Four of these hold a switch on the lower lip of a 35 mm top hat rail; fixed claws hold the upper lip. Depths are behind the rail's face, heights below its centre.

- The lip is 1 mm thick, and its edge is at height 17.5. The switch is pressed on by hand, and the lip itself must push the part aside.
- In front of the part, the housing ends at depth 0. Under the lip, its ledge stands out to depth 1.1, heights 17.7 to 19.2.
- Guides in the housing, on both sides beyond 8.9 mm from the middle, take something between depths 1.2 and 3.5, heights 22 to 39.5.
- Nothing may lie deeper than 5.5.
- A spring, 3 mm outside, stands at depth 1.8 on a post 3 mm wide and 2 high, which reaches to depth 3.2 and whose top is at height 33.5. It pushes upwards with 3 N when 12 mm long. The post's underside has a 0.24 mm lip.
- A flat screwdriver from below frees the part within 3.8 mm of travel.
- One person has one screwdriver for all four, so each must stay open by itself. 200,000 a year.

The hard demand is staying open without a hand on it. Pulled down 3.8 mm and swung 4 degrees aside, the latch hooks a raked tooth behind the lip of the post, and its spring keeps it there. The body's side is cut away to allow the swing.

It reaches to 15.9 mm below the rail's centre, 1.6 mm over the lip's edge. A 35 degree ramp lets the rail push it down when the switch is pressed on.

Two wings, 2 mm thick, run in the guides. The spring lies in a 3.4 mm channel that also clears the post, and the pockets beside it keep the section even. An eye of 10.8 × 3.1 mm takes the screwdriver. The back ends 4.8 mm behind the rail's face. Acetal is moulded in one shot, slides dry and is tough enough for the blade.

The part in FreeCAD (millimetres):

```python
"""Rail latch. Catches behind the lower lip of the TH35 rail; its wings run in the housing's guides.

y is the depth behind the rail's face; z counts upwards from the rail's centre, so heights below it are negative.

Pulled down and swung to the right, it parks on the spring's post, so that one screwdriver frees all four"""

import FreeCAD as App
import Part
from FreeCAD import Vector
from math import radians, tan

RIB = 1.2
DRAFT = 0.6
PLAY = 0.2
RAIL_H = 17.7
RAIL_SLOT = 1.2
BACK = 4.8
SPARE = 0.5
LATCH_SPRING = {"wire": 0.4, "outer": 3, "active_coils": 13, "free_length": 14.6}
LATCH_SPRING_L = 12
LATCH_REACH = 1.8
LATCH_X = 8.7
LATCH_TOP = -19.5
LATCH_END = -42
WING_X, WING_T, WING_TOP, WING_END, EYE_X, EYE_TOP = 12, 2, -22, -35.7, 5.4, -37.2
LATCH_Y, LATCH_SEAT, LATCH_SPRING_Y = RAIL_SLOT + 0.1, -21.5, 1.8
POST_TOP = LATCH_SEAT - LATCH_SPRING_L
POST_L = 2
PARK_Z = -15
PARK_SWING = 4
TOOTH_Z = -32.7


def area(x0, x1, z0, z1):
    """The corners of a rectangle between its limits, counterclockwise."""
    return [(x0, z0), (x1, z0), (x1, z1), (x0, z1)]


def tapered(outline, y, depth):
    """A prism along +y on a counterclockwise outline of (x, z) points, narrowing by the mould's draft."""
    inset = depth * tan(radians(DRAFT))
    near = [Vector(x, y, z) for x, z in outline]
    far = []
    for i, point in enumerate(near):
        a = (point - near[i - 1]).normalize()
        b = (near[(i + 1) % len(near)] - point).normalize()
        inward = Vector(-a.z - b.z, 0, a.x + b.x) * (inset / (1 + a.dot(b)))
        far.append(point + inward + Vector(0, depth, 0))
    faces = [Part.Face(Part.makePolygon(points + points[:1])) for points in (near, far)]
    for i in range(len(near)):
        side = [near[i - 1], near[i], far[i], far[i - 1], near[i - 1]]
        faces.append(Part.Face(Part.makePolygon(side)))
    return Part.Solid(Part.Shell(faces))


tip = LATCH_REACH - RAIL_H
channel = LATCH_SPRING["outer"] / 2 + PLAY

latch = tapered(area(-LATCH_X, LATCH_X, LATCH_END, tip), LATCH_Y, BACK - LATCH_Y)

# lead-in of 35 degrees
lead_y, lead_end = LATCH_Y + 0.6, BACK + 1
lead_in = Part.Face(Part.makePolygon([
    Vector(-WING_X, lead_y, tip),
    Vector(-WING_X, lead_end, tip),
    Vector(-WING_X, lead_end, tip - (lead_end - lead_y) * tan(radians(35))),
    Vector(-WING_X, lead_y, tip),
])).extrude(Vector(2 * WING_X, 0, 0))
latch = latch.cut(lead_in)

sole = Part.makeBox(2 * LATCH_X, LATCH_Y - PLAY, LATCH_TOP - LATCH_END, Vector(-LATCH_X, PLAY, LATCH_END))
latch = latch.fuse(sole).removeSplitter()

# room to swing
relief = Part.Face(Part.makePolygon([
    Vector(LATCH_X, 0, PARK_Z),
    Vector(LATCH_X + PLAY + (LATCH_END - 1 - PARK_Z) * tan(radians(PARK_SWING)), 0, LATCH_END - 1),
    Vector(WING_X, 0, LATCH_END - 1),
    Vector(WING_X, 0, PARK_Z),
    Vector(LATCH_X, 0, PARK_Z),
])).extrude(Vector(0, BACK, 0))
latch = latch.cut(relief)

wings = Part.makeBox(2 * WING_X, WING_T, WING_TOP - WING_END, Vector(-WING_X, LATCH_Y, WING_END))
latch = latch.fuse(wings).removeSplitter()

pocket_end = POST_TOP - POST_L - SPARE
pocket_depth = LATCH_SPRING_Y + channel
right_pocket = tapered(area(channel + RIB, EYE_X, pocket_end, LATCH_SEAT), 0, pocket_depth)
spring_pocket = tapered([
    (-EYE_X, pocket_end),
    (-channel - RIB, pocket_end),
    (-channel - RIB, TOOTH_Z - PLAY),  # its raked tooth hooks behind the post's lip
    (-channel, TOOTH_Z + 2 * PLAY),
    (-channel, pocket_end),
    (channel, pocket_end),
    (channel, LATCH_SEAT),
    (-channel, LATCH_SEAT),
    (-channel, TOOTH_Z + POST_L + 1),
    (-channel - RIB, TOOTH_Z + POST_L + 1),
    (-channel - RIB, LATCH_SEAT),
    (-EYE_X, LATCH_SEAT),
], 0, pocket_depth)
eye = tapered(area(-EYE_X, EYE_X, LATCH_END + 1.7, EYE_TOP), 0, BACK)
latch = latch.cut(right_pocket).cut(spring_pocket).cut(eye)

result = latch.removeSplitter()
Part.show(result)
```
